- First blade row of a turbomolecular pump: it catches gas from the chamber and drives it down. The pump must move at least 1,100 l/s of nitrogen, which strikes an opening at 11.8 l/s per cm².
- Speed: 37,800 rpm, clockwise from above, at up to 120 °C.
- Heights are from the top of the next disc's hub, 70 mm across, on which this one stands.
- Shaft: 46.12 mm, with a 62 mm collar at 26 mm. A nut below clamps all discs against it. The joint must stay tight although the bore opens by up to 0.09 mm at speed (estimate).
- Stator row beneath: top at 7.75, bore 73 mm.
- Pump wall: 218 mm bore. Fixed struts cross the inlet at 31.25.
- High vacuum and process gas.
- One per pump, 600 a year.

Blades from 44 to 108 mm radius offer π × (10.8² − 4.4²) = 306 cm². That admits 3,600 l/s, of which 31% must be caught. The tips run at 0.108 × 3,958 = 427 m/s, 1 mm from the wall.

An untapered blade would load its root with 2,810 × 3,958² × (0.108² − 0.044²) / 2 = 214 MPa. Aluminium 7075-T6 yields at about 500 MPa when cold. The blades thin from 1.6 mm at the root to 0.8 mm at the tip, but widen as they flatten: their section is about 28 mm² at the root and still 27 mm² at the tip. So the root carries practically the whole 214 MPa, under half of the cold yield; at 120 °C the margin is smaller.

There are 16 blades, 14 mm high, with the upper edge leading. Each spans 16° of its 22.5° pitch at every radius, so it flattens from 52° at the root to 25° at the tip. The disc is turned and the blades are milled on five axes; their edges end in 0.4 mm lands, not feather edges.

The 46 mm bore is shrunk on with 0.12 mm of interference, more than the 0.09 mm it opens. The 70 mm hub clears the stator by 1.5 mm.

The part in CadQuery (millimetres):

```python
"""Inlet rotor disc."""

from math import radians, tan
import cadquery as cq


class Stage:
    def __init__(self, rotor, stator, root, count, span, seat):
        self.rotor = rotor
        self.stator = stator
        self.root = root
        self.count = count
        self.span = span
        self.seat = seat


INLET = Stage(14, 9.5, 44, 16, 16, 23)
TIP_R = 108
ROW_GAP = 1.25
HUB_R = 35
HUB_RISE = 3
BLADE_FLATS, BLADE_LAND = (1.7, 1.1), 0.4  # a blade's edge: its flat in the disc's face at root and tip, and the land across it


def pitch(stage):
    return stage.rotor + stage.stator + 2 * ROW_GAP


def half_section(*corners):
    """The half section of a round piece, from (radius, z) corners."""
    return cq.Workplane("XZ").polyline(corners).close()


def blade(stage, height, tip, hand):  # the cutter leaves its radius as a fillet at the root
    """A twisted blade, steep at the root and flat at the tip; hand 1 leads with its upper edge when it turns clockwise from above."""

    def section(r, flat):
        reach = r * tan(radians(stage.span / 2))
        lower_edge = [(hand * y, z) for y, z in ((reach - flat, 0), (reach, 0), (reach, BLADE_LAND))][::hand]
        return lower_edge + [(-y, height - z) for y, z in lower_edge]

    inner, outer = stage.root - 2, tip + 1
    root_flat, tip_flat = BLADE_FLATS
    envelope = cq.Workplane("XY").cylinder(3 * height, tip).rotate((0, 0, 0), (0, 0, 1), 180)
    return (
        cq.Workplane("YZ", origin=(inner, 0, 0))
        .polyline(section(inner, root_flat)).close()
        .workplane(offset=outer - inner)
        .polyline(section(outer, tip_flat)).close()
        .loft(ruled=True)
        .intersect(envelope)
    )


def disc_section(stage, rim):
    top = pitch(stage) - HUB_RISE
    under = top - stage.rotor
    return half_section((stage.seat, 0), (HUB_R, 0), (HUB_R, under - 1), (HUB_R + 1, under), (rim, under), (rim, top),
                        (HUB_R + 1, top), (HUB_R, top + 1), (HUB_R, pitch(stage)), (stage.seat, pitch(stage)))


stage = INLET

disc = disc_section(stage, stage.root).revolve(360, (0, 0, 0), (0, 1, 0))
one = blade(stage, stage.rotor, TIP_R, 1).translate((0, 0, pitch(stage) - HUB_RISE - stage.rotor))
blades = (
    cq.Workplane("XY")
    .polarArray(0, 0, 360, stage.count)
    .eachpoint(lambda loc: one.val().moved(loc))
)

result = disc.union(blades)
```
